Please design the pressure tube of a seabed crawler's main hull. It must stand 10 bar outside and survive sea water.

Datum: either end face; both ends are alike.
- End flanges: their shoulders are 418 apart. Each has a 181.9 spigot, 21 long, with a 3 mm O-ring 13 to 16.8 in. Next to the shoulder the spigot has a 183.4 land, 3.5 long, which tapers to 181.9 at 4.8 in. The free ring measures 183 outside.
- Three M4 set screws, at 30°, 150° and 270°, hold each flange by a groove centred 7.5 in.
- Clamps: bored 190.
- Inside, two battery rails lie against the wall; their outer edges are 90.45 from the axis.

The O-rings must not be cut when the flanges go in. Twelve a year.

Outside pressure tries to buckle the tube, so the wall between the ends matters most. A 190 tube with a 181 bore has 4.5 of wall. Taken as endless, it buckles at 69,000 / (4 × 0.89) × (4.5 / 92.75)³ = 2.2 MPa, more than twice the load. The 181 bore also backs the battery rails.

I start from drawn 6061-T6 tube and turn only the ends, because a drawn bore is no seat for an O-ring. Each seat is 182 and reaches 22 in.

The set-screw threads break into the bore ahead of the seal, and their edges would cut the ring. So the first 10 mm is opened to 183.5, wider than the free ring and 0.1 wider than the flange's land. A 2.5 long cone then squeezes it down to the seat. The wall is only 3.25 there, but it lies outboard of the O-ring: the sea gets in past the flange's shoulder and presses on both its faces.

Bare 6061 pits in sea water, so the tube is anodised after turning. Only the set screws' threads are masked; through them and the flanges the tube is bonded to the crawler's zinc anodes.

CAD program (FreeCAD, mm):

```python
"""Hull tube."""

import math
import FreeCAD as App
import Part
from FreeCAD import Vector

PLUG_SPIGOT = 21
PLUG_SCREW = 7.5
PLUG_ANGLES = (30, 150, 270)
RELIEF, RELIEF_L, RELIEF_CONE = 1.5, 10, 2.5  # past the set screws the bore is wider than the free O-ring, and a cone leads it in
SEAT_CUT = 1  # a drawn tube is bored so much wider where a spigot seals in it
HULL_D = 190
HULL_BORE = 182
HULL_FRONT = -152
HULL_REAR = 306
HULL_CAP_T = 8
HULL_LIP = 12
HULL_TUBE_L = HULL_REAR - HULL_FRONT - 2 * (HULL_CAP_T + HULL_LIP)


def polar(r, angle):
    return r * math.cos(math.radians(angle)), r * math.sin(math.radians(angle))


def turned(*points):
    """Revolves (radius, z) about z; a third number chamfers that corner."""
    corners = []
    for before, p, after in zip(points[-1:] + points[:-1], points, points[1:] + points[:1]):
        if len(p) == 2:
            corners.append(p)
            continue
        for q in (before, after):
            share = p[2] / math.dist(p[:2], q[:2])
            corners.append((p[0] + (q[0] - p[0]) * share, p[1] + (q[1] - p[1]) * share))
    outline = Part.makePolygon([Vector(x, 0, z) for x, z in corners + corners[:1]])
    return Part.Face(outline).revolve(Vector(0, 0, 0), Vector(0, 0, 1), 360)


def radial_drills(d, depth, r, angles, z):
    """Cylinders that reach depth inward from radius r, and stand 1 mm proud of it."""
    return [
        Part.makeCylinder(d / 2, depth + 1, Vector(*polar(r + 1, a), z), Vector(*polar(-1, a), 0))
        for a in angles
    ]


def seal_seat(bore, end, inward, spigot):
    """The inside of a tube, from one end to its drawn bore, with the relief that the plug's set screws break into."""
    r, wide = bore / 2, (bore + RELIEF) / 2
    return [
        (wide, end, 0.7),
        (wide, end + inward * RELIEF_L),
        (r, end + inward * (RELIEF_L + RELIEF_CONE)),
        (r, end + inward * (spigot + 1)),
        (r - SEAT_CUT / 2, end + inward * (spigot + 2)),
    ]


def pressure_tube(d, bore, length, spigot, edge=0.5):
    r = d / 2
    return turned(
        *seal_seat(bore, 0, 1, spigot)[::-1],
        (r, 0, edge),
        (r, length, edge),
        *seal_seat(bore, length, -1, spigot),
    )


part = pressure_tube(HULL_D, HULL_BORE, HULL_TUBE_L, PLUG_SPIGOT)
for z in (PLUG_SCREW, HULL_TUBE_L - PLUG_SCREW):
    for drill in radial_drills(4, 7, HULL_D / 2, PLUG_ANGLES, z):
        part = part.cut(drill)

result = part
Part.show(result)
```
